Each half-roller of a pool robot needs a soft scrubbing cover that a dealer can change by hand. The rigid tube under it grows from 50.9 to 53.8 mm in diameter over 151 mm, has two low lengthwise ribs on opposite sides, 0.8 mm high and widening with the tube from 3.9 to 6.8 mm, and turns at 49 rpm both ways. A 28 mm wide sponge ring must sit round the cover from 93 mm after the narrow end, and the brushing tips must reach 48 mm radius, where they help carry a 10.5 kg robot when it stands dry; 160,000 are needed a year, for chlorinated water and rough plaster.

So that a dealer can change it by hand, the cover is a mat that wraps round the tube and buttons to itself. Five studs near one edge pass through a 1.4 mm flap at the other. It is moulded slightly small for the tube, so it sits stretched, and two grooves inside fit over the tube's ribs, which drive it in both directions.

TPE is soft enough to wrap and scrub. Injection moulding it flat lets every blade draw straight out, which a moulded sleeve would not allow; the studs' soft heads give as they are pulled free. So the program draws the mat flat, as it leaves the mould; drawn buttoned up, it would be one closed solid that could not be opened. From studs to holes it measures 160 mm, where the tube is 160 to 169 mm round. The flap has five 3.6 mm holes, and the mat's two ends part over the whole length, under the sponge ring too. Measured from the mat's inner face, the blades are 1.4 mm taller at the narrow end; at one height all along, they would fall short of the floor there by as much.

Fourteen rows of blades lie along the axis and reach 48 mm radius. They taper from about 2 to 1 mm, so the bend spreads along the blade and is sharpest about half-way up, not at the root. Between them stand rows of small fins, set crosswise and 2 mm shorter. Blades, fins and flap all leave a gap for the sponge ring, whose sides they hold in place.

The part in CadQuery (millimetres):

```python
"""Brush mat, flat as it is moulded. x runs round the tube, from the studs to their holes in the flap; y is the height above the roller's axis.
z is the distance from the robot's middle; the mat's narrow end lies at z = 8. It has blades along the axis, small fins between them and a gap for the sponge ring.
It is stretched round its tube, and its flap is buttoned over the studs of its other end."""

import math
import cadquery as cq

STANCE = 4  # the robot stands on its brushes and rings; all heights are taken from this far above the floor
ROLLER_Z = 44
TRACK_Y = 170
TUBE_R = 27
MAT_R, MAT_ROWS, FIN = ROLLER_Z + STANCE, 14, 1.5
MAT_IN, MAT_OUT = 8, 159
MAT_LAP, MAT_FLAP = 9, 1.4  # degrees each side of the studs; thickness
RING_Y = 101
RING_W = 28
BLADES = [(9, 37), (40, 67), (70, 100.5), (129.5, 158.5)]
FINS, STUDS = [17, 32, 45, 60, 74, 88, 98, 131, 146], [24, 38.5, 67, 93, 153]


def tan(degrees):
    return math.tan(math.radians(degrees))


def mirrored(half):
    """An outline from its right half, given from the bottom up."""
    return [*half, *((-x, y) for x, y in reversed(half))]


def tube_r(y):
    """A roller tube's outer radius; it narrows toward the middle of the robot."""
    return TUBE_R - (TRACK_Y - y) * tan(0.55)


def mat_skin(y):
    """The outer radius of a mat's back."""
    return TUBE_R + 2 - 1.4 * (MAT_OUT - y) / (MAT_OUT - MAT_IN)


def strip(profile, x0, x1):
    """The profile (y, z) extruded from x0 to x1."""
    return cq.Workplane("YZ", origin=(x0, 0, 0)).polyline(profile).close().extrude(x1 - x0)


def row(outline, z0, z1, places):
    """The outline (x, y) extruded from z0 to z1, once at each x in places."""
    solid = cq.Workplane("XY", origin=(0, 0, z0)).polyline(outline).close().extrude(z1 - z0).val()
    return cq.Workplane("XY").pushPoints([(x, 0) for x in places]).eachpoint(lambda loc: solid.moved(loc))


FLAP_RUNS = [(MAT_IN, RING_Y - 0.5), (RING_Y + RING_W + 0.5, MAT_OUT)]

blade = mirrored([(FIN / 2 + 0.3, TUBE_R + 0.2), (FIN / 2 - 0.2, MAT_R - 0.01)])
fin = mirrored([(3.4, TUBE_R + 0.2), (3, MAT_R - 2)])
stud = (
    cq.Workplane("XY")
    .polyline([(0, TUBE_R + 0.2), (1.8, TUBE_R + 0.2), (1.8, 30.6), (2.6, 30.6), (2.6, 33), (1.3, 36), (1, 44), (0, 44)])
    .close()
    .revolve(360, (0, 0), (0, 1))
)

length = math.tau * tube_r(MAT_IN)  # from studs to holes: once round the tube's narrow end, so that the mat sits stretched
step, lap = length / MAT_ROWS, length * MAT_LAP / 360

# the back's inner face slopes with the tube, so that the blades' tips lie level on it
mat = strip(
    [(tube_r(MAT_IN) - 0.3, MAT_IN), (mat_skin(MAT_IN), MAT_IN), (mat_skin(MAT_OUT), MAT_OUT), (tube_r(MAT_OUT) - 0.3, MAT_OUT)],
    1 - lap,
    length - lap,
)
for a, b in FLAP_RUNS:
    flap = [(mat_skin(a) - 0.1, a), (mat_skin(a) + MAT_FLAP, a), (mat_skin(b) + MAT_FLAP, b), (mat_skin(b) - 0.1, b)]
    mat = mat.union(strip(flap, length - step / 2, length + lap))

for z in STUDS:
    mat = mat.union(stud.translate((0, 0, z)))
for a, b in BLADES:
    mat = mat.union(row(blade, a, b, [(k + 0.5) * step for k in range(MAT_ROWS)]))
for z in FINS:
    mat = mat.union(row(fin, z - FIN / 2, z + FIN / 2, [(k + 1) * step for k in range(MAT_ROWS)]))

# room under the flap for the end with the studs, and the studs' holes
mat = mat.cut(
    strip(
        [(20, MAT_IN - 1), (mat_skin(MAT_IN - 1), MAT_IN - 1), (mat_skin(MAT_OUT + 1), MAT_OUT + 1), (20, MAT_OUT + 1)],
        length - lap,
        length + lap + 1,
    )
)
mat = mat.cut(cq.Workplane("XZ", origin=(length, 25, 0)).pushPoints([(0, z) for z in STUDS]).circle(1.8).extrude(-7))

# grooves under two of the blades, for the low ribs along the tube that drive the mat
play = 0.1
low, high = 20 - play, TUBE_R + 0.8 + play
width, height = 7 + 2 * play, high - low
narrowing = 2 * TRACK_Y * tan(0.55)
for x in (5.5 * step, 12.5 * step):
    groove = (
        cq.Workplane("XY", origin=(x, (low + high) / 2, 0))
        .rect(width - narrowing, height - narrowing)
        .workplane(offset=TRACK_Y)
        .rect(width, height)
        .loft(ruled=True)
    )
    mat = mat.cut(groove)

result = mat
```
